Air from a robot's suction fan leaves through an arched opening in each side of its shell. This part closes the opening from inside, lets the air out and frames the face of a water tank. One design serves both sides, 100,000 a year. Datum in mm: z from the pane, x outward and y along from the robot's centre.

- Shell opening: from z 47; 79 long and up to z 61 at x 42; 141 long and up to z 78 at x 64.
- Shell's inner wall at y 0: from x 59.6 at z 45 to x 40.3 at z 64.
- Shell bosses for 2.2 screws end at z 59, at (36.5, ±45).
- Tank face: x 43.3 to 57.5, 56 long inside and 95 outside, top z 47.4. The tank's lid lies below z 44.4 and reaches out to x 59.6.
- Wires run inboard of x 39.5 between y ±40.
- Fingers must not reach the fan; spray and glass cleaner are present.

The arch overhangs its own floor, so I make this a separate moulding behind the shell's opening, in white ABS. It is drawn sideways out of the mould, and the vents then need no slide. One slide forms the tank's window and the screw holes.

Eleven upright slots, 2.6 mm wide, keep fingers out. They follow the arch, from 4.4 mm high at the ends to 8.4 mm in the middle, and give about 185 mm² of open area.

The back wall is 2 mm thick and stays outboard of the wires. The floor is 1.9 mm thick. It clears the tank's lid by 0.7 mm inboard and by 0.37 mm at the lid's outer edge. A floor of 2.2 mm would leave only 0.07 mm there; moulding tolerances can use that up, and the shell would then not close. Its window leaves 0.2 mm all round the tank's face, so neither part has to locate the other. Outboard of the window only a strip is left. With the tank's face out to x 57.5 and 95 mm long there, the strip would be 2.2 mm wide below and 0.26 mm at the top at its middle, and 1 N would bend it over 3 mm, which is too weak to handle. Ending the face 1 mm further in isn't enough by itself: 1 N would still bend the strip 1.8 mm. So I ask the tank's designer to end the face at x 56.5 and to make it 72 mm long there, which costs the tank about 0.5 ml. The tank's filler and its plug must move in by the same 1 mm, because the plug's cap already reaches x 56.5. The window is drawn for that face and doesn't let the longer one through, so both parts must change together. The strip is then 72 mm long, at its middle 3.2 mm wide below and 1.26 mm at the top. Held at both ends, with a second moment of 1.1 mm⁴, it bends 1 × 72³ / (192 × 2,200 × 1.1) = 0.8 mm under 1 N, and can be handled.

The outer edge follows the shell's inner wall with 0.1 mm of play. Two lugs with 2.6 mm holes take screws from below, out of sight.

The model, in FreeCAD:

```python
"""Flank grille. The floor of the scoop, with the vents and the tank's window."""

import math
import FreeCAD as App
import Part
from FreeCAD import Vector

ROOM_SIDE = [(38, 62.5, 70, 62.5), (42, 62.3, 70, 62.3), (45.2, 59.7, 69, 59.6), (64.1, 52.8, 65.3, 40.3), (66.9, 49.8, 58.3, 38.7)]
SCOOP = [(42, 47, 35.5, 4.2, 61), (64, 46.6, 61, 9.7, 78)]
SCOOP_BACK = [(40, 45.1, 36.5, 5.8, 62.2), (64, 44.7, 64.5, 12.2, 81)]  # its floor clears the tank's lid
VENTS, VENT_PITCH, VENT_W, VENT_Z, VENT_H = 11, 6.35, 2.6, 50.6, (4.4, 8.4)
GRILLE_PLAY = 0.1  # the scoop's roof overhangs, so it is a moulding of its own with a seam
EAR_AT, EAR_Z, EAR_W = (36.5, 45), (57, 59), 7
SMALL_CLEAR = 2.6
FACE_X = (43.3, 56.5)  # this and the outer length keep the strip outboard of the window stiff
FACE_HALF = (28, 36)
LID_Z = 43.1


def crease(z, r, half, waist):
    """One crease of the shell: two half circles, and flanks that draw in to the waist."""
    edges = []
    for s in (1, -1):
        edges.append(Part.Arc(Vector(s * r, s * half, z), Vector(0, s * (half + r), z), Vector(-s * r, s * half, z)).toShape())
        start, middle, end = Vector(-s * r, s * half, z), Vector(-s * waist, 0, z), Vector(-s * r, -s * half, z)
        reach = Vector(0, -s * half / 3, 0)
        flank = Part.BSplineCurve()
        flank.buildFromPolesMultsKnots([start, start + reach, middle - reach, middle + reach, end - reach, end],
                                       [4, 2, 4], [0, 1, 2], False, 3)
        edges.append(flank.toShape())
    return Part.Wire(edges)


def lens(x, floor, half, r, top):
    """One section of the scoop: a straight floor, round ends and an arch."""
    angle = math.radians(62)
    foot, tip = Vector(x, half, floor), Vector(x, half + r, floor + r)
    shoulder = Vector(x, half + r * math.cos(angle), floor + r + r * math.sin(angle))
    other = lambda p: Vector(p.x, -p.y, p.z)
    ways = [Vector(0, -math.sin(angle), math.cos(angle)), Vector(0, -1, 0), Vector(0, -math.sin(angle), -math.cos(angle))]
    arch = Part.BSplineCurve()
    arch.interpolate(Points=[shoulder, Vector(x, 0, top), other(shoulder)], Tangents=ways, TangentFlags=[True, True, True])
    return Part.Wire([Part.makeLine(other(foot), foot), Part.Arc(foot, tip, shoulder).toShape(),
                      arch.toShape(), Part.Arc(other(shoulder), other(tip), other(foot)).toShape()])


def shell_body(side, shrink=0.0):
    return Part.makeLoft([crease(z, r - shrink, half, waist - shrink) for z, r, half, waist in side], True, True)


def scoop_body(rows):
    return Part.makeLoft([lens(*row) for row in rows], True, True)


def tank_window(z0, z1, grow=0.0):
    slope = (FACE_HALF[1] - FACE_HALF[0]) / (FACE_X[1] - FACE_X[0])
    x0, x1 = FACE_X[0] - grow, FACE_X[1] + grow
    side = grow * math.hypot(1, slope)
    y0 = FACE_HALF[0] - grow * slope + side
    y1 = FACE_HALF[1] + grow * slope + side
    plan = Part.makePolygon([Vector(x0, -y0, z0), Vector(x1, -y1, z0), Vector(x1, y1, z0), Vector(x0, y0, z0), Vector(x0, -y0, z0)])
    window = Part.Face(plan).extrude(Vector(0, 0, z1 - z0))
    for x, r in ((x0, 8), (x1, 1.5)):
        corners = [e for e in window.Edges
                   if abs(e.tangentAt(e.FirstParameter).z) > 0.99 and abs(e.CenterOfMass.x - x) < 0.01]
        window = window.makeFillet(r + grow, corners)
    return window


def vent_outline(x, y, high, grow):
    """A rounded rectangle across x, larger by grow all round."""
    r = 1 + grow
    dy, dz = VENT_W / 2 - 1, high / 2 - 1
    arcs = []
    for k, (sy, sz) in enumerate([(1, 1), (-1, 1), (-1, -1), (1, -1)]):
        centre = Vector(x, y + sy * dy, VENT_Z + high / 2 + sz * dz)
        angles = [math.radians(90 * k + a) for a in (0, 45, 90)]
        arcs.append([centre + Vector(0, r * math.cos(a), r * math.sin(a)) for a in angles])
    edges = []
    for arc, following in zip(arcs, arcs[1:] + arcs[:1]):
        edges += [Part.Arc(*arc).toShape(), Part.makeLine(arc[2], following[0])]
    return Part.Wire(edges)


def vent_slots():
    slots = []
    x = SCOOP_BACK[0][0]
    for k in range(VENTS):
        place = k - VENTS // 2
        high = VENT_H[1] - (VENT_H[1] - VENT_H[0]) * (place / (VENTS // 2)) ** 2
        y = place * VENT_PITCH
        slots.append(Part.makeLoft([vent_outline(x, y, high, 0),
                                    vent_outline(x + 3, y, high, 3 * math.tan(math.radians(1)))], True, True))
    return slots


def grille_ears():
    ears = []
    x = EAR_AT[0] - EAR_W / 2
    z = sum(EAR_Z) / 2
    for y in (EAR_AT[1], -EAR_AT[1]):
        outlines = []
        for along in (0, 17):
            grow = along * math.tan(math.radians(0.55))
            dy = EAR_W / 2 + grow
            dz = (EAR_Z[1] - EAR_Z[0] - 0.07) / 2 + grow
            outlines.append(Part.makePolygon([Vector(x + along, y + sy * dy, z + sz * dz)
                                              for sy, sz in ((-1, -1), (1, -1), (1, 1), (-1, 1), (-1, -1))]))
        ears.append(Part.makeLoft(outlines, True, True))
    return ears


grille = scoop_body(SCOOP_BACK)
grille = grille.common(shell_body(ROOM_SIDE, GRILLE_PLAY))
for ear in grille_ears():
    grille = grille.fuse(ear)
grille = grille.removeSplitter()
grille = grille.cut(scoop_body(SCOOP))
for slot in vent_slots():
    grille = grille.cut(slot)
grille = grille.cut(tank_window(LID_Z, SCOOP[0][1] + 0.2, 0.2))
for y in (EAR_AT[1], -EAR_AT[1]):
    grille = grille.cut(Part.makeCylinder(SMALL_CLEAR / 2, EAR_Z[1] - EAR_Z[0] + 2, Vector(EAR_AT[0], y, EAR_Z[0] - 1)))

result = grille
Part.show(result)
```
